A small robot pushes itself along a soft tube of up to 45 mm bore by unrolling flat film bags rearward, and each bag needs a root that holds it and feeds it air. The root stands on a face, the datum, in a seat 2.6 mm across and 1.6 mm deep, centred 4.2 mm from the robot's axis, with a notch beside it for clocking. Air comes through a 1.27 mm steel tube that runs from 2.8 mm below the face to 9.2 mm above it. The bag is 11 mm wide, with a 2.2 mm tab held by a shrink sleeve from 3 to 7.8 mm, and its air hole is at 10.6 mm. Rolled up, it starts about 4 mm from the wall and should reach it within 15 mm of run. It pushes with up to 1 N. Twenty a year.

The air has to turn a corner inside a 3.3 mm stem, and only 20 are made, so the spout is printed in resin, upright so that its bore drains. The tube's seat is then drilled to 1.35 mm.

From 3 mm up, the stem has a flat 1.2 mm off its axis for the tab. Above the sleeve it widens into a shoe 5 mm wide and 1.1 mm thick, where the bag is bonded round a 1.2 mm port.

The shoe ends in an 18° ramp. The bag then meets the wall after 4/sin 18° = 13 mm and keeps 95% of its push along the robot; 15° would take more than 15 mm. The ramp's corners are rounded so as not to cut film or wall.

A 1 N side load at the lip, 16.4 mm up, puts 12.5 MPa in the 2.45 mm shank, without counting the steel tube. A key beside the shank sets the direction.

CAD program (FreeCAD, mm):

```python
"""Horn spout."""

import math

import FreeCAD as App
import Part
from FreeCAD import Vector

GLUE_GAP = 0.15  # on the diameter, at printed seats
LEAD_IN = 0.15
SOCKET_D, SOCKET_L = 2.6, 1.6  # the seat in the face
KEY_W, KEY_R, KEY_L = 0.7, 1.6, 0.6  # clocks each spout
EDGE = 0.1
BARB_BORE = 0.9
STEM_D, STEM_L, STEM_FOOT_D = 3.3, 3, 4
ROOT_TAPE_Z = 1
TUBE_L = 12
TUBE_HOLE, TUBE_DEPTH = 1.35, 3  # the steel tube's hole, through the spout and on into the face, and its depth below the face
SHOE_X, SHOE_T, SHOE_W = 1.2, 1.1, 5  # the face that the horn is bonded on
SHOE_CORNER, SHOE_EDGE = 1, 0.3  # rounded, so that it cuts neither film nor bowel
RAMP_Z = 11.8  # the shoe ends in a ramp, which sends the horn to the wall
SPLAY = {"front": 52, "rear": 18}  # the ramp's angle; this spout is the rear one
RAMP_BEND_R, RAMP_L = {"front": 5.5, "rear": 3}, {"front": 1.5, "rear": 3.8}  # the ramp's bend, at the plane between the films, and the straight after it
PORT_D = 1.2
PORT_Z = 10.6
SLEEVE_L = 4.8
FILM_T = 0.025
STRIP_T = 0.03
STRIP_COVER_T = 0.1
SHANK_D = SOCKET_D - GLUE_GAP
TUBE_Z = 2 * EDGE - TUBE_DEPTH
FLARE_Z = STEM_L + SLEEVE_L + EDGE
SEAM_X = SHOE_X + STRIP_COVER_T + STRIP_T + FILM_T  # the plane between the films


def post(d, z0, z1):
    """A round boss, or a bore, along z."""
    return Part.makeCylinder(d / 2, z1 - z0, Vector(0, 0, z0))


def up_the_ramp(end, x):
    """The corners of a path along the shoe and up its ramp, and the middle of its bend."""
    y = -SHOE_W / 2
    bend_x = SEAM_X + RAMP_BEND_R[end]
    radius = bend_x - x
    angle = math.radians(SPLAY[end])

    def on_bend(a):
        return Vector(bend_x - radius * math.cos(a), y, RAMP_Z + radius * math.sin(a))

    bend_end = on_bend(angle)
    tip = bend_end + Vector(math.sin(angle), 0, math.cos(angle)) * RAMP_L[end]
    return Vector(x, y, FLARE_Z), on_bend(0), on_bend(angle / 2), bend_end, tip


def shoe(end):
    a = up_the_ramp(end, SHOE_X - SHOE_T)
    b = up_the_ramp(end, SHOE_X)
    side = Part.Wire([
        Part.makeLine(a[0], a[1]),
        Part.Arc(a[1], a[2], a[3]).toShape(),
        Part.makeLine(a[3], a[4]),
        Part.makeLine(a[4], b[4]),
        Part.makeLine(b[4], b[3]),
        Part.Arc(b[3], b[2], b[1]).toShape(),
        Part.makeLine(b[1], b[0]),
        Part.makeLine(b[0], a[0]),
    ])
    part = Part.Face(side).extrude(Vector(0, SHOE_W, 0))
    corners = [e for e in part.Edges if abs(e.Length - SHOE_T) < 1e-6]
    part = part.makeFillet(SHOE_CORNER, corners)
    # the rounding runs on from the ramp's end, all around the shoe
    tip_edges = [
        e for e in part.Edges
        if abs(e.Length - (SHOE_W - 2 * SHOE_CORNER)) < 1e-6 and e.CenterOfMass.z > RAMP_Z
    ]
    return part.makeFillet(SHOE_EDGE, tip_edges)


end = "rear"

top, tube_end = shoe(end), TUBE_Z + TUBE_L
shank_z = EDGE - SOCKET_L
tip_z = RAMP_Z + STEM_D / 2

# shank, foot, stem and tip
profile = Part.makePolygon([
    Vector(0, 0, shank_z),
    Vector(SHANK_D / 2 - LEAD_IN, 0, shank_z),
    Vector(SHANK_D / 2, 0, shank_z + LEAD_IN),
    Vector(SHANK_D / 2, 0, 0),
    Vector(STEM_FOOT_D / 2, 0, 0),
    Vector(STEM_D / 2, 0, ROOT_TAPE_Z),
    Vector(STEM_D / 2, 0, RAMP_Z),
    Vector(SHOE_T / 2, 0, tip_z),
    Vector(0, 0, tip_z),
    Vector(0, 0, shank_z),
])
spout = Part.Face(profile).revolve(Vector(0, 0, 0), Vector(0, 0, 1), 360)

# The key beside the spout's shank
key = Part.makeBox(KEY_W, KEY_R, KEY_L, Vector(-KEY_W / 2, 0, -KEY_L))
spout = spout.fuse(key).removeSplitter()

spout = spout.cut(Part.makeBox(STEM_D, STEM_D, RAMP_Z, Vector(SHOE_X, -STEM_D / 2, STEM_L)))
spout = spout.fuse(top).removeSplitter()
spout = spout.cut(post(TUBE_HOLE, shank_z, tube_end))
spout = spout.cut(post(BARB_BORE, tube_end, PORT_Z))
port = Part.makeCylinder(PORT_D / 2, STEM_D + PORT_D / 2, Vector(-PORT_D / 2, 0, PORT_Z), Vector(1, 0, 0))
spout = spout.cut(port)

result = spout.removeSplitter()
Part.show(result)
```
